A floor robot's water tank feeds a mop cloth by seepage alone, with no pump or valve. Design the piece that sits in each outlet and meters the water.

The tank's floor is 1.5 mm thick and has five round outlets, 4.4 mm across. The cloth lies flat against its underside, so nothing may stick out there. Above the floor is 5 mm of room, filled with tap water. All five outlets together should pass roughly 1 to 1.5 ml a minute.

The piece must stay put while the cloth drags below and is peeled off for washing, and it should go in from underneath, by hand. With five to a robot, we need 150,000 a year.

Dense felt meters water through its pores, passes it by touch to the cloth, and needs no moving part. A plain disc, cut from sheet on a steel-rule die, is about the cheapest piece that can do it, which counts at 150,000 a year.

The disc is 5 mm across, 0.6 mm more than its outlet. The squeeze holds it and closes the gap round its edge, where water would otherwise run past the felt.

It is 3 mm thick. Half fills the floor's 1.5 mm, flush with the underside, where it touches the cloth. The other half stands in the water and springs back to full width above the hole, so a peeled cloth doesn't pull it out. I estimate 1.3 ml a minute for all five; that depends on the felt's density and has to be tested.

The part in CadQuery (millimetres):

```python
"""Wick."""

import cadquery as cq

WICK_D = 5

thickness = 3

result = cq.Workplane("XY").circle(WICK_D / 2).extrude(thickness)
```
